- Visible front of a wide drawer in a TV console, and the front wall of its box.
- Opening: 927 × 236 mm, datum at its centre. The drawer hangs at mid-height and closes flush with a frame 20 mm thick.
- Box sides: 15 mm thick, 200 mm high, inner faces at ±435.5 mm. Their front ends may be grooved to suit the joint.
- Slides fill 13 mm outside each box side and should not show.
- Drawer bottom: 6 mm sheet, underside 88 mm below datum, entering 6 mm.
- Knob: on the centre, held by an M4 screw from behind. Pull up to 200 N.
- The shelf above can sag 1.0 mm. Humidity changes solid wood by 0.8% across the grain.
- Black; 300 a year.

Swelling and shelf sag together set the gap. A solid front 231 mm high grows 0.9 mm at each edge, and the shelf takes another 1.0 mm. A gap of 2.5 mm leaves about 0.6 mm. The front is therefore 922 × 231 mm, in acacia with the grain lengthwise, painted black.

It is 20 mm thick, like the frame. At each end the back is routed to leave an 8 mm lip, which covers the box side and the slide. Behind the lip stands a tongue 6 mm thick that locks into a groove in the box side. A pull on the knob then bears on wood and does not rest on glue alone.

A groove 6.5 mm wide and 6 mm deep takes the drawer bottom. The knob's screw has a 4.5 mm hole at the centre. The outer edges are rounded by 1 mm, so the paint does not chip so easily.

CAD program (FreeCAD, mm):

```python
"""Drawer front, lying on its visible face: Y points up in the console and Z to the rear. The datum is the origin, at the centre of that face."""

import FreeCAD as App
import Part
from FreeCAD import Vector

WIDTH = 1500
LEG = 245
T = 24
HOUSING = 6  # depth of the grooves for the drawer bottom and for the tongues
FIT, SLIDE = 0.3, 0.5  # play of a glued and of a sliding joint
RUN_OUT = 10  # how far an open groove passes the edge
INNER_W = WIDTH - 2 * T
FLOOR_Z = LEG + T
BORDER = 26
BORDER_T = 20
DIVIDER = 19
SHELF_Z = 531  # underside
SHEET = 6  # drawer bottom
SILL_Z = FLOOR_Z + BORDER
OPEN_X = INNER_W / 2 - BORDER
BAY = (2 * OPEN_X - 2 * DIVIDER) / 3
CLEAR = {3: 3.5, 4: 4.5}
GAP = 2.5
OPENING = 2 * BAY + DIVIDER
DRAWER_W, DRAWER_H = OPENING - 2 * GAP, SHELF_Z - SILL_Z - 2 * GAP
FRONT_EASE = 1
SIDE_ROOM = 13  # the standard 12.7 slide takes 12.7 to 13.5, which leaves the wood room to swell
FRONT_T = BORDER_T
WALL = 15
LOCK = 6
LIP = FRONT_T - 2 * LOCK
WALL_H = 200
UNDER = 12  # room under the bottom
BOX_W = OPENING - 2 * (SIDE_ROOM + WALL)


def across(x0, x1, width, depth):
    """Groove right across a board."""
    return (*sorted((x0, x1)), -width / 2 - RUN_OUT, width / 2 + RUN_OUT, depth)


def along(y0, y1, length, depth):
    """Groove right along a board."""
    return (-length / 2 - RUN_OUT, length / 2 + RUN_OUT, *sorted((y0, y1)), depth)


def base_groove(length):
    return along(UNDER - WALL_H / 2, UNDER + SHEET + SLIDE - WALL_H / 2, length, HOUSING)


FRONT_JOINTS = [base_groove(DRAWER_W), *[across(s * (BOX_W / 2 + HOUSING - FIT), s * (DRAWER_W / 2 + RUN_OUT), DRAWER_H, LOCK) for s in (-1, 1)]]


def rout(body, grooves, z):
    """Sinks grooves into the face at z."""
    for x0, x1, y0, y1, depth in grooves:
        groove = Part.makeBox(x1 - x0, y1 - y0, depth, Vector(x0, y0, z - depth))
        body = body.cut(groove)
    return body


front = Part.makeBox(DRAWER_W, DRAWER_H, FRONT_T, Vector(-DRAWER_W / 2, -DRAWER_H / 2, 0))
front = front.makeFillet(FRONT_EASE, [e for e in front.Edges if e.CenterOfMass.z < 0.001])
front = rout(front, FRONT_JOINTS, FRONT_T)
lock_w = DRAWER_W - BOX_W
for s in (-1, 1):
    lock = Part.makeBox(lock_w, DRAWER_H, LOCK, Vector(s * DRAWER_W / 2 - lock_w / 2, -DRAWER_H / 2, LIP))
    front = front.cut(lock)
front = front.cut(Part.makeCylinder(CLEAR[4] / 2, FRONT_T + 2, Vector(0, 0, -1)))

result = front.removeSplitter()
Part.show(result)
```
